This shaft carries a motor's rotor and a grinding wheel on each end, at up to 3,450 rpm. Measure from its middle; both ends are alike unless noted.

- Rotor: bore 19.5 mm, 60 long, centred, shrunk on from the left.
- Ball bearings 6202: bore 15, 11 wide, inner faces at 102 mm. They need a shoulder there.
- Loose collar, bore 15.2, from 113 to 128.5 mm.
- Two flanges with 12.8 mm holes and a wheel with a 12.7 mm bore fill 128.5 to 157.5 mm. The wheel's middle is at 143.
- M12 nut, 10.8 high, outside them; left-hand thread on the left end.

The nut is tightened to 20 Nm and pulls 8.3 kN. Work presses on a wheel with up to 100 N. Yearly need: 30,000.

The nut's pull, not the grinding force, loads this shaft most. At the 9.4 mm thread relief it gives 8,300 / 69 = 120 MPa, which C45 steel carries easily. The 100 N acts 35.5 mm outside the bearing's middle and adds only 11 MPa of bending there.

I turn it from bar and keep 21 mm as the rotor's shoulder on the right. The rotor's seat is 19.53 mm, 0.03 over its bore. From the left the rotor first passes 70 mm of shaft at 19.3 mm, so it slides freely until it reaches the seat. Seat and journals are ground in one holding, which keeps the rotor true to the bearings.

The journals are 15.01 mm for a light press fit. Beyond them the neck drops to 14.9 mm, so bearing and collar slide over it. The step to the 12.67 mm arbor lies 1 mm inside the collar's end, so the flange seats on the collar and never on the step.

The part in CadQuery (millimetres):

```python
"""Shaft."""

from math import radians, tan
import cadquery as cq

HOUSING_L = 102
POCKET_FLOOR = 62
STACK = 60
LEAD_IN = 1
BEARING_W = 11
SHAFT_D, CORE_D, APPROACH_D = 21, 19.53, 19.3  # the rotor's shoulder, its seat and the way to it
JOURNAL_D = 15.01
NECK_D = 14.9
ARBOR_D = 12.67
RELIEF_D = 9.4
THREAD_D = 12
ARBOR_END, RELIEF_END, SHAFT_END, JOURNAL_L = 156, 159.5, 172, 12
WHEEL_W = 16
WHEEL_X = 143
BLOTTER = 0.5
FLANGE_T = 4
FLANGE_DISH = 2
BELL_X = HOUSING_L / 2
BEARING_X = BELL_X + POCKET_FLOOR - BEARING_W
FLANGE_X = WHEEL_X - WHEEL_W / 2 - BLOTTER - FLANGE_T - FLANGE_DISH
LEAD_R = LEAD_IN * tan(radians(30))


def shaft_end(side):
    """Radius and distance from the middle of one end's corners, from the tip inward. The rotor goes on from the left."""
    thread, relief, arbor, neck, journal, approach, core = (d / 2 for d in (THREAD_D, RELIEF_D, ARBOR_D, NECK_D, JOURNAL_D, APPROACH_D, CORE_D))
    middle = [(approach, BEARING_X), (approach, STACK / 2 + 2), (core, STACK / 2)] if side > 0 else [(SHAFT_D / 2, BEARING_X), (SHAFT_D / 2, STACK / 2), (core, STACK / 2)]
    return [(relief, SHAFT_END), (thread, SHAFT_END - thread + relief), (thread, RELIEF_END), (relief, RELIEF_END), (relief, ARBOR_END),
            (arbor - LEAD_R, ARBOR_END), (arbor, ARBOR_END - LEAD_IN), (arbor, FLANGE_X - 1), (neck, FLANGE_X - 1),
            (neck, BEARING_X + JOURNAL_L + 1), (journal, BEARING_X + JOURNAL_L), (journal, BEARING_X), *middle]


points = [(0, SHAFT_END), *shaft_end(1), *[(r, -z) for r, z in shaft_end(-1)[::-1]], (0, -SHAFT_END)]

result = cq.Workplane("XZ").polyline(points).close().revolve(360, (0, 0, 0), (0, 1, 0))
```
